- Hollow stub on which one side of a robot's wrist tilts; a drive shaft for the tool axis runs through it. Make 400 a year.
- Datum: the wrist's centre, outward along the tilt axis.
- Wrist body: Ø40 bore, face at 37, six M3 threads on Ø50.
- Support bearing 30 × 42 × 7 from 47 to 54; about 1 kN radial.
- Drive shaft: up to 5,000 rpm, in two bearings 8 × 19 × 6, at 25 to 31 and 48 to 54. Its Ø10 journal between them is 17.0 long and runs in a 10 × 16 × 4 seal.
- A gear turns just inside 25; a shim starts at 54.
- The fork round it has a Ø62 bore, and a fixed cap starts at 44 outside Ø42.
- Grease inside must not reach the belt outside.

Three sets of rolling parts share this stub, so concentricity matters more than strength. It is turned from C45 in two chuckings, then drilled.

Outside, a Ø40 pilot 12 long enters the wrist, followed by a flange of Ø60 × 6, a Ø34 shoulder for the support bearing and its Ø30 journal. The flange ends at 43, 1 mm short of the fixed cap. The M3 heads are sunk 3.5 deep, so they stay below its face.

Inside, a Ø19 seat at each end takes a shaft bearing, and the Ø16 land between them holds the seal. The land is 16.94 long against the shaft's 17.0. Each inner ring can therefore be clamped on the journal's own shoulder, and no clamping force passes through the balls.

At the root of the Ø30 journal 1 kN acts 3.5 mm away: 3,500 / 2,436 = 1.4 MPa. The bores set the size, not the load.

The model, in build123d:

```python
"""Trunnion. Its inner end is z = 0, 25 from the wrist's centre, and z points outward along the tilt axis."""

import math
from typing import NamedTuple
from build123d import *

FIT = 0.03  # comes off a pilot or shaft
RUN = 0.06  # between faces that run on each other
LEAD_IN = 0.5
PITCH = {3: 0.5, 4: 0.7, 5: 0.8, 6: 1, 8: 1.25, 10: 1.5, 12: 1.75, 14: 2, 16: 2}
CLEAR = {3: 3.4, 4: 4.5, 5: 5.5, 6: 6.6, 8: 9, 10: 11, 12: 13.5, 14: 15, 16: 18}
SEAT = {3: 6.5, 4: 8, 5: 10, 6: 11, 8: 15, 10: 18, 12: 20, 14: 23, 16: 28}  # counterbores
POINT = 1 / math.tan(math.radians(59))  # a drill's point over its radius


def sin(degrees):
    return math.sin(math.radians(degrees))


def cos(degrees):
    return math.cos(math.radians(degrees))


WAY = {sign + axis: Vector(*(float(sign + "1") * (axis == a) for a in "XYZ")) for axis in "XYZ" for sign in "+-"}
CENTRE = (0, 0)


def spot(out, level, place):
    u, v = place[:2]
    return Vector({"X": (level, u, v), "Y": (u, level, v), "Z": (u, v, level)}[out[1]])


def standing(out, level, place=CENTRE, x=None):
    """The place of a piece whose own z looks the way of that face."""
    return Plane(spot(out, level, place), x_dir=WAY[x or ("+Y" if out[1] == "X" else "+X")], z_dir=WAY[out]).location


def at_angles(diameter, angles, centre=CENTRE):
    return [(centre[0] + diameter / 2 * cos(a), centre[1] + diameter / 2 * sin(a)) for a in angles]


def circle_of(count, diameter, centre=CENTRE):
    return at_angles(diameter, [(k + 0.5) * 360 / count for k in range(count)], centre)


def closed(arcs, on):
    """The face inside a chain of arcs (start, middle, end), joined by straight lines."""
    edges = []
    for (start, middle, end), following in zip(arcs, arcs[1:] + arcs[:1]):
        if (end - start).length > 1e-6:
            edges.append(Edge.make_three_point_arc(start, middle, end))
        if (following[0] - end).length > 1e-6:
            edges.append(Edge.make_line(end, following[0]))
    face = Face(Wire(edges))
    return on * (face if face.normal_at().Z > 0 else Face(Wire([e.reversed() for e in edges[::-1]])))


def outline(corners, on=Plane.XY):
    """A polygon through corners (u, v) or (u, v, radius)."""
    points, arcs = [Vector(*c[:2]) for c in corners], []
    for k, corner in enumerate(corners):
        here, radius = points[k], corner[2] if len(corner) > 2 else 0
        back, ahead = (points[k - 1] - here).normalized(), (points[(k + 1) % len(points)] - here).normalized()
        half = back.get_angle(ahead) / 2
        leg, bulge = radius * cos(half) / sin(half), radius / sin(half) - radius
        arcs.append((here + back * leg, here + (back + ahead).normalized() * bulge if radius else here, here + ahead * leg))
    return closed(arcs, on)


def stepped(start, steps, hollow=False, chamfer=LEAD_IN):
    """One side (radius, z) of a round piece from steps (diameter, to z), with its sharp edges chamfered."""
    points, sign = [], -1 if hollow else 1
    for k, (diameter, end) in enumerate(steps):
        r = diameter / 2
        for z, inward, other in ((start, 1, k - 1), (end, -1, k + 1)):
            rise = sign * (r - steps[other][0] / 2) if 0 <= other < len(steps) else math.inf
            edge = [(r - sign * chamfer, z), (r, z + inward * chamfer)][::inward]
            points += edge if rise > 1.5 * chamfer > 0 else [(r, z)]
        start = end
    return points


class Round(NamedTuple):
    """A turned shape about z: steps (diameter, to z) outside and inside, from z = start."""

    outside: list
    inside: list = ()
    start: float = 0
    chamfer: float = LEAD_IN

    @property
    def rim(self):
        return stepped(self.start, self.outside, chamfer=self.chamfer)

    @property
    def hole(self):
        return stepped(self.start, self.inside, True, self.chamfer) if self.inside else [(0, self.start), (0, self.outside[-1][1])]


def turn(shape, at=Location(), mode=Mode.ADD):
    """Revolves a Round, or a section of (radius, z) corners, about the z of at."""
    corners = shape.rim + shape.hole[::-1] if isinstance(shape, Round) else shape
    revolve(at * outline(corners, Plane.XZ), Axis(Plane(at).origin, Plane(at).z_dir), mode=mode)


class Holes(NamedTuple):
    """Like holes from the face that a screw's head or the mating piece bears on; seat (diameter, height) is sunk above it."""

    out: str
    level: float
    places: list
    d: float
    depth: float
    pitch: float = 0
    blind: bool = False
    seat: tuple = ()

    @property
    def drill(self):
        return round(self.d - self.pitch + 0.01, 1)

    @property
    def drilled(self):
        return self.depth + 3 * self.pitch * self.blind

    def tools(self):
        rim = [(self.seat[0] / 2, self.seat[1]), (self.seat[0] / 2, 0)] if self.seat else []
        rim += [(self.d / 2, 0), (self.d / 2, -self.depth)]
        if self.pitch and self.blind:
            rim += [(self.drill / 2, -self.depth), (self.drill / 2, -self.drilled)]
        tip = -self.drilled - self.drill / 2 * POINT * self.blind
        tool = Solid.revolve(outline([(0, rim[0][1]), *rim, (0, tip)], Plane.XZ), 360, Axis.Z)
        return [standing(self.out, self.level, place) * tool for place in self.places]


def tapped(out, level, places, m, depth, blind=True, seat=(), pitch=None):
    return Holes(out, level, places, m, depth, pitch or PITCH[m], blind, seat)


def clearance(out, level, places, m, depth, sunk=0, seat=None):
    return Holes(out, level, places, CLEAR[m], depth, seat=(seat or SEAT[m], sunk) if sunk else ())


def machine(*features, at=Location()):
    for feature in features:
        add([at * tool for tool in feature.tools()], mode=Mode.SUBTRACT)


class Servo(NamedTuple):
    """AC servomotor with brake and absolute encoder: flange face at z = 0, shaft toward -z, sockets toward +x."""

    frame: float
    pilot: float
    spigot: float
    circle: float
    m: int
    flange: float
    body: float
    brake: float
    length: float
    shaft: float
    shoulder: float
    reach: float
    key: float
    end_m: int
    socket: float

    @property
    def fixings(self):
        return clearance("+Z", self.flange, circle_of(4, self.circle), self.m, self.flange)

    @property
    def shaft_end(self):
        return tapped("-Z", -self.reach, [CENTRE], self.end_m, 3 * self.end_m)

    @property
    def power(self):
        return Vector(self.frame / 2 + self.socket, 0, 0.72 * self.body)

    @property
    def signal(self):
        return Vector(self.frame / 2 + self.socket, 0, (self.brake + self.length) / 2)


SERVO_40 = Servo(40, 30, 2.5, 46, 4, 5, 50, 72, 92, 8, 9, 25, 3, 3, 6)  # J5, J6; this frame is sold with a key of 3 on its shaft of 8
WAVE_SHAFT = 8
BEARING_6806 = (30, 42, 7)
BEARING_698 = (8, 19, 6)
FORK_FLOOR = 46
WRIST_SIDE = 37
TRUNNION_PILOT, TRUNNION_PLACES = 40, circle_of(6, 50)
MITRE_BACK = 25
CROSS_SEAL = (10, 16, 4)
PULLEY_Y = FORK_FLOOR + SERVO_40.shoulder  # the wrist pulleys' hubs start here
CROSS_SHIM = (WAVE_SHAFT, 11, 1)  # between the cross shaft's outer bearing and its pulley
TRUNNION_LENGTH, TRUNNION_FLANGE = PULLEY_Y - CROSS_SHIM[2] - MITRE_BACK, WRIST_SIDE - MITRE_BACK
TRUNNION = Round([(TRUNNION_PILOT - FIT, TRUNNION_FLANGE), (60, TRUNNION_FLANGE + 6), (34, TRUNNION_LENGTH - BEARING_6806[2]), (BEARING_6806[0], TRUNNION_LENGTH)],
                 [(BEARING_698[1], BEARING_698[2]), (CROSS_SEAL[1], TRUNNION_LENGTH - BEARING_698[2] - RUN), (BEARING_698[1], TRUNNION_LENGTH)], chamfer=0.3)
TRUNNION_GRIP = 2.5
TRUNNION_HOLES = clearance("+Z", TRUNNION_FLANGE + TRUNNION_GRIP, TRUNNION_PLACES, 3, TRUNNION_GRIP, sunk=6 - TRUNNION_GRIP)

with BuildPart() as trunnion:
    turn(TRUNNION)
    machine(TRUNNION_HOLES)

result = trunnion.part
```
